Five power devices on the mains side of a power supply give off 11 W together, and this part passes that heat to air that flows along it, entering at 45 °C. Measured from its front end, a rectifier 22 mm wide is centred at 11 mm, and four transistor packages 10 mm wide at 28.5, 40.5, 52.5 and 64.5 mm. All bolt to one upright face with M3 x 8 screws, 16.5 mm above the circuit board. Their tabs are 2.7 or 3.5 mm thick. Their nearest leads pass through the board 2.6 mm in front of that face, in holes up to 1.6 mm wide, and 2.5 mm of bare board must separate hole and metal. Insulating film limits the room to 27.9 mm above the board and 16.5 mm behind the face. The part stands on the board and is soldered to it. 60,000 are made a year.

Aluminium 6063-T6 is extruded, so the fins run along the air for nothing, and is then sawn to 70 mm, drilled and tapped. The section is 25.9 mm high and 13 mm deep, inside the films.

A 4 mm spine takes the screws. Five 2 mm fins stand at 5.6 mm pitch, placed so that the screw line falls midway between two of them: the M3 holes break out into a 3.6 mm gap, and the screw ends have room.

The fins offer about 59 cm². At a 50 °C rise they need 11 / (0.0059 x 50) = 37 W/m²K, which takes a strong fan and must be tested.

The foot stands 2 mm behind the device face, and the spine in front of it starts 2.5 mm above the board. This leaves 3.8 mm from the widest lead hole to metal; a straight foot would leave 1.8 mm. Two 1.4 mm holes in the foot take pressed-in 1.5 mm solder pins.

The part in FreeCAD (millimetres):

```python
"""Mains heat sink."""

import FreeCAD as App
import Part
from FreeCAD import Vector

M3 = 3
SPINE, FIN, FIN_L, FIN_PITCH, FINS, DEVICE_HOLE_Z = 4, 2, 9, 5.6, 5, 16.5
SINK_H = DEVICE_HOLE_Z + 1.5 * FIN_PITCH + FIN / 2
SINK_PIN_HOLE = 1.4
SINK_PIN_IN = 4
SINK_PIN_INSET = 5.5
FOOT_BACK, FOOT_H = 2, 2.5  # a sink's foot stands back from the devices' leads, for creepage
MAINS_SINK = (44, 55)
MAINS_SINK_L = 70
BRIDGE_AT = (55, MAINS_SINK[1])
BOOST_FET_AT, BOOST_DIODE_AT, HIGH_FET_AT, LOW_FET_AT = [(72.5 + 12 * i, MAINS_SINK[1]) for i in range(4)]


def sink_pins(length):
    return [(x, FOOT_BACK + SPINE / 2) for x in (SINK_PIN_INSET, length - SINK_PIN_INSET)]


def sink_body(length):
    fins = [SINK_H - FIN / 2 - i * FIN_PITCH for i in range(FINS)]
    spine = Part.makeBox(length, SPINE, SINK_H - FOOT_H, Vector(0, 0, FOOT_H))
    foot = Part.makeBox(length, SPINE, fins[-2], Vector(0, FOOT_BACK, 0))
    blades = [Part.makeBox(length, FIN_L, FIN, Vector(0, SPINE, z - FIN / 2)) for z in fins]
    body = spine.multiFuse([foot] + blades).removeSplitter()
    long_edges = [e for e in body.Edges if e.BoundBox.XLength > length / 2]
    return body.makeFillet(0.4, long_edges)


def sink_holes(at, devices):
    return [x - at[0] for x, _ in devices]


MAINS_SINK_HOLES = sink_holes(MAINS_SINK, [BRIDGE_AT, BOOST_FET_AT, BOOST_DIODE_AT, HIGH_FET_AT, LOW_FET_AT])
length = MAINS_SINK_L
holes = MAINS_SINK_HOLES

device_holes = [
    Part.makeCylinder(M3 / 2, SPINE, Vector(x, 0, DEVICE_HOLE_Z), Vector(0, 1, 0))
    for x in holes
]
pin_holes = [
    Part.makeCylinder(SINK_PIN_HOLE / 2, SINK_PIN_IN + 1, Vector(x, y, 0))
    for x, y in sink_pins(length)
]

sink = sink_body(length).cut(device_holes + pin_holes)

result = sink
Part.show(result)
```
